Eight countersunk M4 screws hold a robot arm's first link on its hub, and they show. I want a trim that hides them and can be taken off with the arm in place.

The link has a turned seat, 92 mm across. Measure from the step at its outboard end, where the link goes up to 94 mm. The screw heads lie just under the seat's surface, between 0 and 9 mm from the step. Their countersinks also nick the 94 mm part, up to 1.4 mm beyond the step. At 10.5 mm a fixed cover begins, with a 96.8 mm bore and a 100 mm outside; the trim turns with the link and must never touch it. There is no load beyond wiping, with some coffee and steam. Each station has two such shoulders, and we make 100 stations a year.

A closed ring couldn't come off over a built arm, so I split it into two equal halves, four to a station. Each is a strip of 2 mm aluminium sheet, cut by laser, rolled and anodised. Turning a thin ring and sawing it would waste most of the bar.

The strip is 12 mm wide. From the step in your brief, 10 mm would cover the heads, which end at 9 mm, but the countersinks' nicks would still show, up to 1.4 mm beyond it. So I ask the link's designer to turn the step 2 mm further outboard, and the strip starts there. It hides the nicks with 0.6 mm to spare, and leaves 0.5 mm to the fixed cover. It must not go on a link without the new step: there it would reach 1.5 mm into the cover's bore, where it could rub. The strip's inside is 92.4 mm across, so it drops on the 92 mm seat with 0.2 mm all round. Outside it measures 96.4 mm and stands 1.2 mm proud of the link, as a visible band.

Each half spans 179.6°, which leaves about 0.3 mm between the ends, so they can't jam. There are no holes: a few spots of silicone hold it and peel off for service.

The model, in build123d:

```python
"""Shoulder ring half. z = 0 is its end at the link's step; the fixed cover lies toward -z."""

from build123d import *

def half_section(points):
    """A sketch to revolve about z, from (radius, z) corners."""
    return Face(Wire.make_polygon([(r, 0, z) for r, z in points]))


def tube_section(bore, outer, z0, z1):
    return half_section([(bore / 2, z0), (outer / 2, z0), (outer / 2, z1), (bore / 2, z1)])


RING_SEAT, RING_W, RING_T, RING_ARC = 92, 12, 2, 179.6

with BuildPart() as part:
    revolve(tube_section(RING_SEAT + 0.4, RING_SEAT + 0.4 + 2 * RING_T, -RING_W, 0), Axis.Z, RING_ARC)

result = part.part
```
